Air trapped in the suction socket of a forearm prosthesis has to reach a one-way valve in the outer shell, and this duct leads it there. Measured from the point where the duct's axis crosses the valve's, the socket's end wall lies 32 to 36 mm away at the near edge of its 7 mm hole, which is on the duct's axis, and slopes back by nearly 2 mm across that hole; the valve's 8 mm stem, which carries its own seal, comes in square to the duct and ends 1.5 mm short of its axis. The duct must hold a slight vacuum without adhesive, stand sweat, and let two thin sensor leads be taped along its side; 150 are needed a year.

Acetal ignores sweat and turns cleanly, and at this number a bar and a lathe are enough. The body is 10 mm across with a 4.5 mm bore, which leaves a straight, round side for the taped leads.

At the socket's end a spigot of 7.08 mm presses into the 7 mm hole. The 0.08 mm of interference both holds and seals it, and its chamfered tip leads it in. Because the wall slopes, the hole grips the spigot all round over only about 2 mm.

The other end is a head 14 mm across and 14 mm long, with a blind cross hole of 8.1 mm for the valve's stem. The hole's floor lies 3 mm beyond the axis. That leaves 4.5 mm under the stem, so air can get from the bore into the valve. The head is wider than the body because the cross hole would otherwise leave under 1 mm of wall at each side; now almost 3 mm remain along the axis.

CAD program (CadQuery, mm):

```python
"""Air duct."""

import cadquery as cq

SOCKET_ROWS = [(-142.2, -7, 7, -2, 12), (-145.4, -15, 15, -8, 18), (-152, -23.3, 21.3, -13.8, 24.3), (-161, -28.5, 25.5, -17, 28), (-172, -32, 28.5, -19.3, 31),
               (-184, -35.5, 31.5, -22, 34), (-196, -38.5, 33.8, -24.4, 36.6), (-208, -40.5, 35, -26.3, 38.5), (-219, -43, 35.8, -27.5, 39.8),
               (-230, -47.6, 36.4, -28.4, 40.7), (-241, -50, 36.8, -29.1, 41.4), (-255, -50.6, 37.2, -29.5, 41.8), (-270, -51, 37.6, -29.9, 42.2),
               (-282, -50.5, 37.6, -29.7, 41.8), (-293, -49.2, 37, -28.6, 40.2), (-303, -47, 35.8, -26.6, 37.6), (-313, -44.6, 34.8, -24.4, 35.2),
               (-330, -43, 34, -23, 33.8)]  # the socket's outside, from its end toward the elbow; only the first y is used here
SOCKET_END = [(-146.2, -10, 10, -5, 15), (-148.7, -16.6, 16.6, -9.6, 19.6), (-153.5, -23.4, 21.4, -13.9, 24.4)]  # likewise for the socket's inside
VALVE_AT = (7, -110, 34.2)
VALVE_STEM = 8
DUCT_HEAD = 14
DUCT_D = 10
DUCT_SPIGOT = 7
DUCT_BORE = 4.5

DUCT_END, DUCT_SHOULDER = (VALVE_AT[1] - rows[0][0] for rows in (SOCKET_END, SOCKET_ROWS))
DUCT = [(DUCT_SPIGOT - 0.6, DUCT_END), (DUCT_SPIGOT + 0.08, DUCT_END - 0.5), (DUCT_SPIGOT + 0.08, DUCT_SHOULDER - 0.3), (DUCT_D, DUCT_SHOULDER - 0.3),
        (DUCT_D, DUCT_HEAD / 2), (DUCT_HEAD, DUCT_HEAD / 2), (DUCT_HEAD, -DUCT_HEAD / 2)]

duct = (
    cq.Workplane("XZ")
    .polyline([(d / 2, z) for d, z in [(0, DUCT_END), *DUCT, (0, -DUCT_HEAD / 2)]])
    .close()
    .revolve(360, (0, 0), (0, 1))
    .cut(cq.Workplane("XY").circle(DUCT_BORE / 2).extrude(DUCT_END))
    .cut(cq.Workplane("XZ", origin=(0, -3, 0)).circle((VALVE_STEM + 0.1) / 2).extrude(-DUCT_HEAD))
)

result = duct
```
